Behind a travelling carriage stands a post that carries the moving end of a cable chain, and it needs something to stand on. From the post's axis, the carriage's edge is 79 mm away. Two M6 threads in its flat top lie 92 mm away, 28 mm apart. The post is 25 mm square, with an M6 thread in its lower end, and stands level with the carriage's top plus whatever thickness you add. The chain pulls with up to 10 N along the travel, 146 mm above the carriage, and someone may press down on the post with 50 N. We build 2,000 a year.

A flat bracket is enough: 6 mm 6061-T6 plate, 50 × 130 mm with 4 mm corners, cut by laser, drilled and anodised. There is nothing to bend or weld.

It lies 26 mm deep on the carriage, which gives the two M6 screws a seat, and runs 25 mm past the post's axis. All three holes are countersunk. The carriage screws go in from above and the post's screw from below, so each is driven from its free side.

Pressing down on the post with 50 N bends the plate at the carriage's edge by 50 × 79 = 3,950 N mm. With a section modulus of 50 × 6² / 6 = 300 mm³ that is 13 MPa, and the post sinks about 0.1 mm. The chain's 10 N twists the plate and moves the chain's end by about 0.2 mm, which a cable chain does not notice.

The part in FreeCAD (millimetres):

```python
"""Outrigger."""

import FreeCAD as App
import Part
from FreeCAD import Vector

OUTRIGGER = (50, 130, 6)
Z = Vector(0, 0, 1)


def turned(corners):
    """A half section of (radius, z), revolved about z."""
    points = [Vector(r, 0, z) for r, z in corners]
    face = Part.Face(Part.makePolygon(points + points[:1]))
    return face.revolve(Vector(0, 0, 0), Z, 360)


def drill(body, *patterns):
    """Cuts the holes out of the body."""
    tools = []
    for h in patterns:
        r = h["d"] / 2
        tool = turned([
            (0, -0.2),
            (h["sink"] / 2 + 0.2, -0.2),
            (r, h["sink"] / 2 - r),
            (r, h["depth"]),
            (0, h["depth"]),
        ])
        for at, way in h["places"]:
            placement = App.Placement(at, App.Rotation(Z, way))
            tools.append(tool.transformed(placement.toMatrix()))
    return body.cut(tools)


def outrigger_holes():
    """Measured from the post's axis."""
    # places: (mouth, way into the piece); sink: countersink's diameter
    return {
        "adapter": dict(places=[(Vector(x, -92, OUTRIGGER[2]), -Z) for x in (-14, 14)],
                        d=6.6, depth=OUTRIGGER[2] + 1, sink=13.6),
        "post": dict(places=[(Vector(0, 0, 0), Z)],
                     d=6.6, depth=OUTRIGGER[2] + 1, sink=13.6),
    }


wide, long, thick = OUTRIGGER
plate = Part.makeBox(wide, long, thick, Vector(-wide / 2, wide / 2 - long, 0))
plate = plate.makeFillet(4, [e for e in plate.Edges if e.BoundBox.ZLength > thick / 2])
plate = drill(plate, *outrigger_holes().values())

result = plate
Part.show(result)
```
